Two slides cross at right angles, and this part ties the upper one's bed to the lower one's carriage. With the carriage's centre as origin and x along the upper slide, the carriage has M6 threads at (±45, ±51) and 6 mm pins at (±45, 0). The upper bed, 90 wide, has M5 threads in its underside at x = -140, -58 and 32, y = ±37.5, and takes 6 mm pins at x = -30 and 25 on the centreline. A 60 mm square motor hangs under that bed, from the left as far as x = -82, its top 3.5 below the bed. A cable shelf needs M4 threads at (-128, 53) and (-62, 53), an earth lug one at (-107.5, 53). The load is at most 10 kg, plus 130 N along x, 297 above the bed's underside. Fifty a year are wanted.

The motor's top lies within the plate's thickness, so the plate is forked round it. The notch is 63 wide, 1.5 clear at each side, and ends at x = -72, 10 beyond the motor. The two prongs, 28.5 wide, run out to x = -158 and hold the bed's outermost screws.

Flat faces and accurate pin holes call for milling, in aluminium 6061-T6, 12 thick. At the carriage's top the moment is 130 × 0.309 = 40 N m, which goes into four M6 screws, 90 apart along x.

Those screws are sunk from above at y = ±51. Their 11 mm counterbores start at 45.5, just outside the 90 mm bed, so the whole upper slide comes off without being taken apart. The bed's own screws are sunk from below, clear of the carriage.

On the carriage's pins the plate has one round hole and one slot. The pins for the upper bed are pressed into plain reamed holes.

The model, in OpenSCAD:

```openscad
// Joining plate.

$fn = 96;
eps = 0.01;

CLEARANCE = [[3, 3.4], [4, 4.5], [5, 5.5], [6, 6.6]];
COUNTERBORE = [[3, 6], [4, 8], [5, 9], [6, 11]];
HEAD_SUNK = 0.4;  // a cap head lies this far under its face

// the second dowel of a pair goes into a slot, this much longer and wider than itself
PIN_SLOT_L = 1;
PIN_SLOT_PLAY = 0.04;

SIDES = [-1, 1];
TABLE_HOLES = [45, 51];
TABLE_DOWEL = 6;

JOIN_LEFT = -158;
JOIN_RIGHT = 56;
JOIN_HALF = 60;
JOIN_T = 12;
JOIN_CORNER = 9;
JOIN_NOTCH_HALF = 31.5;
JOIN_NOTCH_END = -72;
JOIN_R = 8.5;
JOIN_TIP_R = 2;

// Y is the upper slide, which lies along x here; its screws come from below
Y_BOLTS = [-140, -58, 32];
Y_BOLT_HALF = 37.5;
Y_DOWELS = [-30, 25];

TUBE_D = 4;
LEAD_D = 5;
THIN_LEAD_D = 4;
SWITCH_LEAD_D = 3;
EARTH_D = 2.5;
BAND = [
    LEAD_D,         // y encoder
    THIN_LEAD_D,    // swing encoder
    SWITCH_LEAD_D,  // switch
    TUBE_D,         // air
    THIN_LEAD_D,    // swing power
    EARTH_D,        // swing earth
    LEAD_D,         // y power
    EARTH_D         // y earth
];
BAND_X = -92;
BAND_GAP = 0.5;
BAND_W = BAND * [for (d = BAND) 1] + BAND_GAP * (len(BAND) - 1);
Y_EARTH_LANE = (EARTH_D - BAND_W) / 2;  // where the last lead lies across the clamp

// the cable shelf, measured from this plate's origin
CLAMP_M = 4;
SHELF_LEGS = [-128, -62];
SHELF_SCREW_Y = 53;


// Holes have their mouth at z = 0 and go down through the plate.
module through_hole(d) {
    translate([0, 0, -JOIN_T - eps])
        cylinder(d = d, h = JOIN_T + 2 * eps);
}

module clear_sunk(m) {
    sink = m + HEAD_SUNK;
    through_hole(lookup(m, CLEARANCE));
    translate([0, 0, -sink])
        cylinder(d = lookup(m, COUNTERBORE), h = sink + eps);
}

module pin_slot(d) {
    hull()
        for (side = SIDES)
            translate([side * PIN_SLOT_L / 2, 0, 0])
                through_hole(d + PIN_SLOT_PLAY);
}

module notch() {
    run_out = 2 * JOIN_R;
    offset(r = JOIN_R) offset(delta = -JOIN_R)
        translate([JOIN_LEFT - run_out, -JOIN_NOTCH_HALF])
            square([JOIN_NOTCH_END - JOIN_LEFT + run_out, 2 * JOIN_NOTCH_HALF]);

    // rounds the inner corners of the fork's tips
    for (side = [0, 1])
        mirror([0, side])
            translate([JOIN_LEFT, JOIN_NOTCH_HALF])
                difference() {
                    translate([-eps, -eps])
                        square(JOIN_TIP_R + eps);
                    translate([JOIN_TIP_R, JOIN_TIP_R])
                        circle(r = JOIN_TIP_R);
                }
}

// forked round the Y motor
module joining_plate_outline() {
    c = JOIN_CORNER;
    difference() {
        polygon([
            [JOIN_LEFT, -JOIN_HALF + c],
            [JOIN_LEFT + c, -JOIN_HALF],
            [JOIN_RIGHT - c, -JOIN_HALF],
            [JOIN_RIGHT, -JOIN_HALF + c],
            [JOIN_RIGHT, JOIN_HALF - c],
            [JOIN_RIGHT - c, JOIN_HALF],
            [JOIN_LEFT + c, JOIN_HALF],
            [JOIN_LEFT, JOIN_HALF - c]
        ]);
        notch();
    }
}

module joining_plate_holes() {
    // table
    for (a = SIDES, b = SIDES)
        translate([a * TABLE_HOLES[0], b * TABLE_HOLES[1], JOIN_T])
            clear_sunk(6);

    // table dowels
    translate([-TABLE_HOLES[0], 0, JOIN_T])
        through_hole(TABLE_DOWEL);
    translate([TABLE_HOLES[0], 0, JOIN_T])
        pin_slot(TABLE_DOWEL);

    // slide
    for (side = SIDES, x = Y_BOLTS)
        translate([x, side * Y_BOLT_HALF, 0])
            mirror([0, 0, 1])
                clear_sunk(5);

    // slide dowels
    for (x = Y_DOWELS)
        translate([x, 0, JOIN_T])
            through_hole(TABLE_DOWEL);

    // harness, tapped
    for (x = concat(SHELF_LEGS, [BAND_X + Y_EARTH_LANE]))
        translate([x, SHELF_SCREW_Y, JOIN_T])
            through_hole(CLAMP_M);
}

difference() {
    linear_extrude(JOIN_T)
        joining_plate_outline();
    joining_plate_holes();
}
```
